Close off the back and the top of an open slot through which a lidar looks out of a robot's body.

- Datum: body axis, floor z = 0, front toward −y.
- Slot: from the plastic deck at z 198 up to z 233. The lidar, 76 across, stands at y −137 and reaches z 226.
- Deck: screw bosses for 4.2 tapping screws at x ±100, y −28. Between them the deck is open, to x ±92.
- Side covers: they wall the slot's ends from x 146.5 at the deck and 134 at the top. Their rear faces lie at y −44.5, and one M4 screw each, at x ±156.5, z 216, must pull them against this part.
- Body shell above: inner radius about 166 at z 233.
- A column starts at y −20, and its gussets reach forward to y −35 at the deck. Above the deck all of it lies within x ±61.
- Visible from outside; indoor use; knocks by hand. 600 a year.

Two flat walls at a right angle are one bend, so I cut this from 2 mm aluminium sheet and fold it. No tool is needed for 600 a year, and white powder coat matches the body.

The back wall stands at y −44.4, 0.1 mm behind the side covers, and is wide enough, ±163.5 mm, to lie behind both of their screws. Two millimetres hold under three turns of M4 thread, so self-clinching nuts go in there.

The ceiling is narrower, ±132 mm, to stay between the covers. Its front edge follows a radius of 164.5 mm, which clears the inside of the shell. It leaves 7 mm above the lidar.

Two feet, 18 mm wide, fold backward from the wall onto the deck's bosses, out of sight behind the slot. Relief cuts beside each foot let it bend without tearing the wall.

The part in OpenSCAD (millimetres):

```openscad
// Slot liner.

$fn = 96;

WALL = 3.5;
DECK_Z = 198;
CEILING_Z = 233;
SLOT_BACK = -48;
SLOT_SCREW = [156.5, 216];
SLOT_END = [[146.5, DECK_Z], [134, CEILING_Z]];
LINER_SCREWS = [for (x = [-100, 100]) [x, -28]];
LINER_TAB = 18;
SHEET = 2;
CLEAR = 4.5;  // M4 clearance hole to ISO 273
CLINCH = 5.4;  // hole for an M4 self-clinching nut

LINER_Y = SLOT_BACK + WALL + 0.1;

y = LINER_Y + SHEET / 2;
top = CEILING_Z + SHEET / 2;
foot = DECK_Z + SHEET / 2;
x = SLOT_SCREW[0];
z = SLOT_SCREW[1];
half = [[x + 7, DECK_Z + 0.5], [x + 7, z + 5], [x - 6, CEILING_Z - 2 * SHEET]];

// The section of a strip with one square bend: its middle line [end, corner, end],
// rounded to an inside radius of one thickness.
module bent(path, t) {
    u = (path[0] - path[1]) / norm(path[0] - path[1]);
    v = (path[2] - path[1]) / norm(path[2] - path[1]);
    centre = path[1] + 1.5 * t * (u + v);
    step = 360 / $fn;
    polygon(concat(
        [path[2] - u * t / 2],
        [for (a = [0 : step : 90]) centre - 2 * t * (cos(a) * u + sin(a) * v)],
        [path[0] - v * t / 2, path[0] + v * t / 2],
        [for (a = [0 : step : 90]) centre - t * (sin(a) * u + cos(a) * v)],
        [path[2] + u * t / 2]
    ));
}

// A strip of the given width, centred on x = 0, with its section in the YZ plane.
module strip(path, width) {
    rotate([90, 0, 90])
        linear_extrude(width, center = true)
            bent(path, SHEET);
}

// A plain hole: through the whole piece, or that far to each side of its place.
module hole(d, depth = 400) {
    cylinder(d = d, h = 2 * depth, center = true);
}

module top_flange() {
    intersection() {
        strip([[-170, top], [y, top], [y, z]], 2 * (SLOT_END[1][0] - 2));
        cylinder(r = 164.5, h = 600, center = true, $fn = 360);
    }
}

module back_plate() {
    translate([0, LINER_Y + SHEET, 0])
        rotate([90, 0, 0])
            linear_extrude(SHEET)
                difference() {
                    polygon(concat(half, [for (i = [2 : -1 : 0]) [-half[i][0], half[i][1]]]));
                    for (s = LINER_SCREWS)
                        translate([s[0], DECK_Z])
                            square([LINER_TAB + 2 * SHEET, 6 * SHEET], center = true);
                }
}

difference() {
    union() {
        top_flange();
        back_plate();
        for (s = LINER_SCREWS)
            translate([s[0], 0, 0])
                strip([[y, z], [y, foot], [s[1] + 9, foot]], LINER_TAB);
    }
    for (s = LINER_SCREWS)
        translate([s[0], s[1], 0])
            hole(CLEAR);
    for (s = [-1, 1])
        translate([s * x, LINER_Y + SHEET, z])
            rotate([-90, 0, 0])
                hole(CLINCH, 5);
}
```
